- Holds the socket for a robot's cable charger behind a hole in the skirt's rear wall.
- Fixed to a steel chassis plate. Datum: the plate's top face and its rear edge.
- Two M5 threads in the plate, 13 mm in from the edge and 28 mm apart, centred on the socket.
- Socket: D-size flange 26 × 31 mm, body 23.6 mm across and 26 mm deep, two M3 screws at 9.5 mm across and 12 mm up or down from the centre, on a diagonal. The screws go in from behind the robot; nobody can hold a nut inside.
- Socket's centre: 27.4 mm below the plate's top. Its flange seats 19 mm behind the plate's edge, close to the skirt's inside.
- Load: plugging and pulling by hand, up to 100 N.

The socket sits lower than the plate and behind it, so the bracket is a simple angle: a foot on top of the plate, and an upright that hangs down past the edge. One bend in 3.04 mm mild steel does it, 46 mm wide.

A pull of 100 N at the socket acts 29 mm below the foot. That is 2.9 N m. Between the foot's screw holes and edges 35 mm of sheet are left, which it bends to 2900/54 = 54 MPa, against a yield of 235.

The upright has a 24 mm hole for the socket's body. Its two ear holes are tapped M3 in the sheet itself, which gives six turns of thread and needs no nut. The foot has two 5.5 mm holes for the M5 screws and ends 10 mm past them.

CAD program (CadQuery, mm):

```python
"""Inlet bracket.
x runs forward from the upright's rear face, which lies 19 behind the plate's rear edge; y runs to the left from the socket's centre;
z runs up from the floor, and the plate's top is at z = 163.35."""

import cadquery as cq

SIDES = (1, -1)  # left, right
INLET_Z = 136
SHEET = 3.04
PLATE = 6.35
CLEAR = {3: 3.4, 4: 4.5, 5: 5.5, 6: 6.6, 8: 9, 12: 12.5}
BASE_LOW = 157
BASE_TOP = BASE_LOW + PLATE
INLET_SCREWS = [(32, s * 14) for s in SIDES]
INLET_EARS = [(9.5, 12), (-9.5, -12)]  # D-size flange

radius = round(SHEET)  # inside the bend
outer = radius + SHEET

bracket = (
    cq.Workplane("XZ")
    .moveTo(0, INLET_Z - 22)
    .vLineTo(BASE_TOP - radius)
    .tangentArcPoint((outer, outer))
    .hLineTo(42)
    .vLine(-SHEET)
    .hLineTo(outer)
    .tangentArcPoint((-radius, -radius))
    .vLineTo(INLET_Z - 22)
    .close()
    .extrude(23, both=True)
)

# socket and its ears' screws, through the upright
inlet = (
    cq.Workplane("YZ", origin=(0, 0, INLET_Z))
    .circle(24 / 2)
    .pushPoints(INLET_EARS)
    .circle(3 / 2)
    .extrude(SHEET)
)

# screws into the plate
screws = (
    cq.Workplane("XY", origin=(0, 0, BASE_TOP))
    .pushPoints(INLET_SCREWS)
    .circle(CLEAR[5] / 2)
    .extrude(SHEET)
)

result = bracket.cut(inlet).cut(screws)
```
